- Four of these hold a thin plastic cover on a drone's frame. The cover is pulled off by hand and pressed back on, without tools.
- Datum: the frame plate's top face, on the stud's axis.
- Stud: 7 mm ball centred 9 mm up, on a 4 mm neck, above a hexagon that ends 2.5 mm up.
- The cover's underside is 20.8 mm up on that axis. It is part of a sphere of 648 mm radius and slopes about 8° there. The cup is fixed to it; the cover may not be pierced.
- Pull-off force per stud: at least 5 N wet, no more than 35 N dry.
- Outdoors, with spray mist and daily rinsing.
- Yearly need: 800.

A snap that works by hand and tolerates a stud slightly out of place suggests rubber. EPDM stands weather and water, and a small press mould suits 800 a year.

The ball sits in a 7 mm hollow behind a 5.4 mm throat, so the rubber stretches 30 % as the ball passes. The mouth opens to 8 mm to guide the ball in. About 2 mm of wall surrounds the ball. I estimate 9 N of hold wet and 25 N dry per cup; both need a pull test.

The cup starts 3 mm up, clear of the stud's hexagon. At the top it spreads into a flange, 20 mm across and 2 mm thick, shaped to the cover's sphere so that it can be bonded over its whole face without a hole. The mould parts at that face, and the cup strips off the core's ball just as it later does off the stud.

CAD program (CadQuery, mm):

```python
"""Canopy cup. Its flange is bonded under the dome; the origin is on the upper plate."""

import cadquery as cq

LEAD_IN = 0.5
PLATE_T = 2.5
FRAME_GAP = 50
FRAME_Z = FRAME_GAP / 2 + PLATE_T
POST_R = 92
SHELL_T = 2.1
CROWN_Z = 57
DOME_R = 650
BALL_D = 7
BALL_Z = 9
CUP_D, CUP_FLANGE, CUP_FLANGE_T, CUP_Z, CUP_THROAT = 11.5, 20, 2, 3, 5.4
DOWN = (0, 0, -1)


def turn(points):
    """Revolves a half section (radius, z) about Z."""
    return cq.Workplane("XZ").polyline(points).close().revolve(360, (0, 0, 0), (0, 1, 0))


def canopy_ceiling(drop=0):
    """The room under the canopy's dome, seen from a ball stud."""
    centre = (-POST_R, 0, CROWN_Z - DOME_R - FRAME_Z)
    return cq.Workplane(cq.Plane(centre, DOWN, (0, 1, 0))).sphere(DOME_R - SHELL_T - drop)


top = FRAME_GAP / 2
flange = turn([(0, CUP_Z), (CUP_FLANGE / 2 - LEAD_IN, CUP_Z), (CUP_FLANGE / 2, top), (0, top)])
body = turn([(0, CUP_Z), (CUP_D / 2 - 0.3, CUP_Z), (CUP_D / 2, top), (0, top)])
bore = turn([(0, CUP_Z), (BALL_D / 2 + LEAD_IN, CUP_Z), (CUP_THROAT / 2, CUP_Z + 2), (CUP_THROAT / 2 - 0.3, top), (0, top)])
ball = cq.Workplane("XY", origin=(0, 0, BALL_Z)).sphere(BALL_D / 2)

result = (
    flange.cut(canopy_ceiling(CUP_FLANGE_T))
    .union(body)
    .intersect(canopy_ceiling())
    .cut(bore)
    .cut(ball)
)
```
